A racing quadcopter's motor sits on this piece, which rests on a 13 mm carbon tube and can be turned about it to tilt the thrust. With the tube's axis as datum, x along it and z up, a matching half below ends at z -0.75. Two M2.5 screws from that half, at (6.1, -8.7) and (-6.1, 8.7), pull with 280 N each and reach up to z 6.75. The motor is 27.9 mm across and has M3 threads 3.5 mm deep at (±8, 0) and (0, ±9.5). Its shaft and a 6 mm circlip stand 1.1 mm below its face, and it draws cooling air through windows at 45 degrees to the tube. Thrust is 6 N, and the grip must hold 1 N m about the tube. The motor must stay fixed while the tilt is changed. Crashes are frequent, and every gram counts; 8,000 are needed a year.

Threads, a precise half bore and hard knocks in so small a piece call for metal. I mill it from a turned 6061 blank, 28 mm across to match the motor, and anodise it black.

The bore is 13.05 mm. The lower face is at z 0.75, which leaves a 1.5 mm gap to the other half, so the screws load the tube and not the faces. With 560 N and friction of 0.2 the grip is 560 x 0.013 x 0.2 = 1.5 N m. The M2.5 threads are engaged over 6 mm.

The motor has its own M3 countersunk screws from below. Two of them lie right over the tube, so their seats are sunk until the heads clear it by 0.5 mm. With the motor's face at z 9.75, a screw 6 mm long enters its thread by 3.3 mm. Tilting never disturbs these screws.

An 8.5 mm recess, 1.5 mm deep, clears the shaft and circlip and leaves 1.7 mm above the bore. Two 5.5 mm holes feed air to two of the motor's windows.

CAD program (CadQuery, mm):

```python
"""Upper mount."""

from math import cos, radians, sin
import cadquery as cq

SIDES = (-1, 1)
TUBE_D = 13
TUBE_SEAT = TUBE_D + 0.05  # the bore, with a little play on the tube
M3_CLEAR = 3.4
MOUNT_D, HALF_H, MOUNT_GAP, MOUNT_EDGE = 28, 9, 1.5, 0.4
MOUNT_TOP = MOUNT_GAP / 2 + HALF_H
CROSS_ALONG, CROSS_ACROSS = 16, 19  # the motor's 16 x 19 cross of M3 holes
SUNK_Z, SUNK_SEAT = TUBE_D / 2 + 0.5, 6.8
CLAMP_D = 2.5
CLAMP_R = 10.6
CLAMP_ANGLE = -55
RELIEF_D, RELIEF_H = 8.5, 1.5  # room for the end of the motor's shaft and its circlip
AIR_D, AIR_R = 5.5, 10.2  # air holes under two of the motor's windows
LEAD_ANGLE = 45


def both(points):
    """The points and their twins across the centre line."""
    return sorted({(s * x, y) for x, y in points for s in SIDES})


def polar(r, angle):
    return r * cos(radians(angle)), r * sin(radians(angle))


MOTOR_HOLES = both([(CROSS_ALONG / 2, 0), *[(0, s * CROSS_ACROSS / 2) for s in SIDES]])
CLAMP_HOLES = {half: [polar(s * CLAMP_R, half * CLAMP_ANGLE) for s in SIDES] for half in SIDES}
AIR_HOLES = {half: [polar(s * AIR_R, half * LEAD_ANGLE) for s in SIDES] for half in SIDES}


def mount_half(which):
    """What both halves share. The origin is the tube's centre, the tube runs along x, and the half lies above it."""
    tube = cq.Workplane("YZ").circle(TUBE_SEAT / 2).extrude(MOUNT_D, both=True)
    return (
        cq.Workplane("XY", origin=(0, 0, MOUNT_GAP / 2))
        .circle(MOUNT_D / 2)
        .extrude(HALF_H)
        .edges("%CIRCLE")
        .chamfer(MOUNT_EDGE)
        .cut(tube)
        .copyWorkplane(cq.Workplane("XY", origin=(0, 0, MOUNT_TOP)))
        .pushPoints(AIR_HOLES[which])
        .hole(AIR_D)
    )


half = (
    mount_half(1)
    .pushPoints([(0, 0)])
    .hole(RELIEF_D, RELIEF_H)
    .pushPoints(CLAMP_HOLES[1])
    .hole(CLAMP_D)
    .pushPoints(MOTOR_HOLES)
    .hole(M3_CLEAR)
)

# the seat of a sunk screw head, with its cone on top
sunk = (
    cq.Workplane("XZ")
    .polyline([(0, 0), (SUNK_SEAT / 2, 0), (SUNK_SEAT / 2, SUNK_Z), (0, SUNK_Z + SUNK_SEAT / 2)])
    .close()
    .revolve(360, (0, 0), (0, 1))
)
for x, y in MOTOR_HOLES:
    half = half.cut(sunk.translate((x, y, 0)))

result = half
```
